To let the load off a hydraulic jack, the user slackens a screw that holds a steel ball on its seat. Depths count from the port's mouth.
- The port is tapped M10 × 1.5 for 10.5 mm, then runs on as a 7.5 mm bore from 13 mm.
- The 6 mm ball sits on a 4 mm hole. Its outer point is 28.8 mm deep.
- Freed oil leaves by a 4 mm side hole centred 26 mm deep.
- Pressure behind the ball: up to 640 bar.
- Oil must not leak out past the screw, even when it is opened several turns.
- The jack's tubular handle serves as the key: 14 mm bore, with a slot across its end 4.8 mm wide and 9 mm deep.
- 4,000 a year.

The ball pushes back with 64 MPa × 12.6 mm² = 804 N on a small spot, so I turn the screw from C45 and harden the tip.

A peg 4 mm thick and 5 mm long reaches the ball. Being thinner than the bore, it leaves the oil a way round it to the side hole. Behind it a 7.3 mm shank fills the bore and carries a groove, 5.1 mm at its floor, for a 5 × 1.5 O-ring.

The shank is 15.5 mm long before the M10 thread begins. That puts the O-ring deep enough that it still seals when the thread lets go, after about 7 mm of backing out.

The screw stands 12 mm out of the port. A 4 mm cross hole there takes a roll pin, which fits the handle's slot, and the 10 mm end goes up inside the handle's bore.

CAD program (CadQuery, mm):

```python
"""Release screw. z = 0 is the inner end of the shank, 23.8 mm deep in the port when the screw is shut; z runs out towards the port's mouth."""

import cadquery as cq

PORT_THREAD = 10
LEAD_IN = 1
TIP_D = 7.3
TIP_PEG = 5
TIP_GROOVE = 5.1
TIP_GROOVE_W = 2
TIP_GROOVE_Z = 1.5
RELEASE_TIP = 15.5
RELEASE_L = 36
TOMMY_D = 4
TOMMY_Z = 31.5
PEG_D = 4


def rod(d, z0, z1):
    return cq.Workplane("XY", origin=(0, 0, z0)).circle(d / 2).extrude(z1 - z0)


def groove(d, z0, z1):
    """The ring to cut away, which leaves the piece d thick between two heights."""
    return (
        cq.Workplane("XY", origin=(0, 0, z0))
        .circle(PORT_THREAD)
        .circle(d / 2)
        .extrude(z1 - z0)
    )


def valve_screw(tip, length):
    """Its peg bears on the release ball."""
    return (
        rod(PORT_THREAD, tip, length)
        .faces("<Z or >Z")
        .edges()
        .chamfer(LEAD_IN)
        .union(rod(TIP_D, 0, tip))
        .union(rod(PEG_D, -TIP_PEG, 0))
        .cut(groove(TIP_GROOVE, TIP_GROOVE_Z, TIP_GROOVE_Z + TIP_GROOVE_W))
    )


screw = valve_screw(RELEASE_TIP, RELEASE_L)  # M10
tommy_hole = (
    cq.Workplane("XZ", origin=(0, 0, TOMMY_Z))
    .circle(TOMMY_D / 2)
    .extrude(PORT_THREAD, both=True)
)

result = screw.cut(tommy_hole)
```
